Design the key panel on the top edge of a walking aid's arm. The wearer finds it by touch: one key stops the power, the other sets the level, and a lamp must show between them. The two have to feel different.

All heights are from the underside of the circuit board. The board is 36 x 9.4 x 1 mm. Its two switches stand 8.5 mm either side of the middle, with their tops at 3.0 mm, and the lamp is in the middle. The panel fills a round-ended opening of 33.2 x 8.6 mm in the arm's shell, whose highest edge lies at 6.5 mm. Nothing should stand above that edge, where a sleeve could press it.

It meets sweat, rain and thumbs all day, and water must not reach the board. The same panel goes on the left and the right arm; we need 4,000 a year.

Water and touch both favour one unbroken skin, so keys, frame and lamp window are a single moulding in soft, translucent TPU. It measures 33 x 8.4 mm and is bonded into the opening.

The stop key is a bar 11 mm long, the level key a 6.2 mm disc. Both rise 0.6 mm above the panel's field and end at 6.5 mm, level with the highest edge of the opening. A rim 0.3 mm high frames them for the finger.

Behind each key the core leaves a hollow round a 3 mm plunger. A ring of 0.4 mm web joins the key to the rest. It is only 0.2 mm wide, too narrow to give by itself, so the key, 1 mm thick over the hollow, bends round its plunger. The TPU must be soft enough for that: 60 Shore A. The plunger ends 0.25 mm above its switch, so a resting pad doesn't press it. Two 1.8 mm posts stand on the board and set this gap directly. A third hollow, 3 mm wide, leaves 0.4 mm over the lamp for the light to pass. The panel is even about its long axis, so one mould serves both arms.

The model, in FreeCAD:

```python
"""Key pad. A long and a round key inside a raised rim. It stands on the board by two posts, which set each plunger's gap over its switch."""

import math
import FreeCAD as App
import Part
from FreeCAD import Vector

ARM_TOP = -86
KEY_L = 33
KEY_W = 8.4
KEY_PITCH = 17
KEY_D = 6.2
LONG_KEY_L = 11
LONG_KEY_AT = -9.3
KEY_RIM = (0.6, 0.3)
KEY_BOARD, KEY_SEAT, SWITCH_H = (36, 9.4, 1), -79.5, 2


def rod(x, d, z0, z1, draft):
    """A cylinder along z, d across at z0; with draft it narrows toward z1."""
    height = abs(z1 - z0)
    end = d / 2 - height * math.tan(math.radians(draft))
    return Part.makeCone(d / 2, end, height, Vector(x, 0, z0), Vector(0, 0, 1 if z1 > z0 else -1))


def oval(length, width, z0, z1, draft=0.0):
    """A round-ended bar along x, of these sizes at z0."""
    less = abs(z1 - z0) * math.tan(math.radians(draft))
    x = (length - width) / 2
    wires = []
    for r, z in ((width / 2, z0), (width / 2 - less, z1)):
        a, b, c, d = Vector(-x, -r, z), Vector(x, -r, z), Vector(x, r, z), Vector(-x, r, z)
        wires.append(Part.Wire([
            Part.LineSegment(a, b).toShape(),
            Part.Arc(b, Vector(x + r, 0, z), c).toShape(),
            Part.LineSegment(c, d).toShape(),
            Part.Arc(d, Vector(-x - r, 0, z), a).toShape(),
        ]))
    return Part.makeLoft(wires, True, True)


KEY_UNDER, KEY_TOP, KEY_WEB = KEY_BOARD[2] + SWITCH_H + 0.5, KEY_SEAT - ARM_TOP - 0.6, 0.4
KEYS = [(LONG_KEY_AT, LONG_KEY_L), (KEY_PITCH / 2, KEY_D)]  # middle and length of the front and the rear key


def key_shape(middle, length, more, z0, z1, draft):
    if length > KEY_D:
        return oval(length + more, KEY_D + more, z0, z1, draft).translated(Vector(middle, 0, 0))
    return rod(middle, KEY_D + more, z0, z1, draft)


def key_grooves():
    """A groove round each plunger leaves key and web thin enough to bend; the lamp shines through a third web, between the keys."""
    web = KEY_TOP - KEY_WEB
    grooves = [
        key_shape(*key, 0.6, KEY_UNDER, web, 3).cut(rod(end * KEY_PITCH / 2, 3, KEY_UNDER, KEY_TOP, -3))
        for end, key in zip((-1, 1), KEYS)
    ]
    return [*grooves, rod(0, 3, KEY_UNDER, web, 3)]


rim, proud = KEY_RIM
pad = oval(KEY_L, KEY_W, KEY_UNDER, KEY_TOP + proud)
pad = pad.cut(oval(KEY_L - 2 * rim, KEY_W - 2 * rim, KEY_TOP + proud, KEY_TOP, 15))
for end, key in zip((-1, 1), KEYS):
    pad = pad.fuse(key_shape(*key, 0, KEY_TOP, KEY_TOP + 2 * proud, 25))
    pad = pad.fuse(rod(end * KEY_PITCH / 2, 3, KEY_UNDER, KEY_BOARD[2] + SWITCH_H + 0.25, 5))
    pad = pad.fuse(rod(end * 2.5, 1.8, KEY_UNDER, KEY_BOARD[2], 3))
pad = pad.removeSplitter()
for groove in key_grooves():
    pad = pad.cut(groove)

result = pad.removeSplitter()
Part.show(result)
```
